A router's feed screw is held lengthwise at its motor end. This piece supports the other end, and 20 are needed a year.

- It takes a sealed ball bearing, 26 mm outside and 8 wide, which a circlip fixes on the screw.
- Frame and screw expand differently, so the bearing must be free to shift at least 0.2 mm each way.
- The 16 mm screw passes through towards the motor.
- The frame plate lies 30 mm below the axis. On one line across it come two M6 screws, 22 to either side of the axis, and two 5 mm dowels, 10 to either side. The middle of the bearing's width stands over that line.
- A carriage plate passes 32 above the axis.
- The nut's nose, 26 mm across, strikes the front face as an end stop, with up to 730 N if the motor stalls.
- In assembly it hangs on the screw's bearing before it is bolted down, and must not fall off.
- Wood dust comes from the carriage side.

The bearing carries little more than part of the screw's weight, so the stop sets the load. 730 N at 30 mm above the foot, over the 7.7 mm from the screws' line to the foot's broken edge, pulls 2.8 kN on two M6 screws. They can hold that in threads 12 deep.

I mill it from 7075 plate, 60 wide, 52 high and 16 thick. Outline, foot and seat are cut from one zero, so the axis height holds.

The seat is bored 26 H7 from the back, 13 deep, and the outer ring slides in it. A 3 mm lip with a 20 mm bore remains in front. It lets the screw through, gives the nut's nose a face to strike, and shields the bearing from dust. It also catches on the bearing, so the loose housing can't slip off the end. The bearing sits 1 mm behind the lip, with 3.5 mm of seat behind it, well over the 0.2 needed. The top is 22 above the axis, clear of the carriage.

CAD program (CadQuery, mm):

```python
"""Far housing."""

import math
import cadquery as cq

EDGE = 0.3  # broken edge
LEAD_IN = 0.5  # chamfer of the seat, the lip's bore and the dowel holes
DRILL_POINT = 118
COARSE_PITCH = {4: 0.7, 5: 0.8, 6: 1}
TAP_SINK = 0.5  # a tapped mouth is countersunk this much a side
TAP_ROOM = 3.5  # drilled beyond the thread
DOWEL_D, DOWEL_DEPTH = 5, 8  # H7, for the router's two dowels ISO 8734 under the foot
DOWEL_DRILL, REAM_ROOM = 4.8, 1
BEARING_D = 26  # the seat is H7
FACE = 60
AXIS_HEIGHT = FACE / 2
FOOT_TAP, FOOT_TAP_DEPTH = 6, 12
FOOT_SPAN = 44
FAR_LENGTH = 16
FAR_TOP, FAR_CORNER = 22, 10
LIP, LIP_BORE = 3, 20
FAR_DOWEL_SPAN = 20
FOOT_X = (-FOOT_SPAN / 2, FOOT_SPAN / 2)
FAR_DOWEL_X = (-FAR_DOWEL_SPAN / 2, FAR_DOWEL_SPAN / 2)


def point_length(d):
    return d / 2 / math.tan(math.radians(DRILL_POINT / 2))


def tap_drill(size):
    return size - COARSE_PITCH[size]


def drilled_hole(d, depth, drill, room, sink):
    """A blind hole up from z = 0, with its 90 degree countersink, the drill's room and its point."""
    return (
        cq.Workplane("XZ")
        .polyline(
            [
                (0, 0),
                (d / 2 + sink, 0),
                (d / 2, sink),
                (d / 2, depth),
                (drill / 2, depth),
                (drill / 2, depth + room),
                (0, depth + room + point_length(drill)),
            ]
        )
        .close()
        .revolve(360, (0, 0, 0), (0, 1, 0))
    )


def tapped_hole(size, depth):
    return drilled_hole(size, depth, tap_drill(size), TAP_ROOM, TAP_SINK)


def reamed_hole():
    return drilled_hole(DOWEL_D, DOWEL_DEPTH, DOWEL_DRILL, REAM_ROOM, LEAD_IN)


foot_hole = tapped_hole(FOOT_TAP, FOOT_TAP_DEPTH)
dowel_hole = reamed_hole()

housing = (
    cq.Workplane("XZ")
    .center(0, (FAR_TOP - AXIS_HEIGHT) / 2)
    .rect(FACE, FAR_TOP + AXIS_HEIGHT)
    .extrude(-FAR_LENGTH)
    .edges("|Y and >Z")
    .chamfer(FAR_CORNER)
    .faces("|Y")
    .edges()
    .chamfer(EDGE)
)
housing = (
    housing.faces(">Y")
    .workplane(origin=(0, 0, 0))
    .cboreHole(LIP_BORE, BEARING_D, FAR_LENGTH - LIP)
    .edges("%CIRCLE and (<Y or >Y)")
    .chamfer(LEAD_IN)
)
for x in FOOT_X:
    housing = housing.cut(foot_hole.translate((x, FAR_LENGTH / 2, -AXIS_HEIGHT)))
for x in FAR_DOWEL_X:
    housing = housing.cut(dowel_hole.translate((x, FAR_LENGTH / 2, -AXIS_HEIGHT)))

result = housing
```
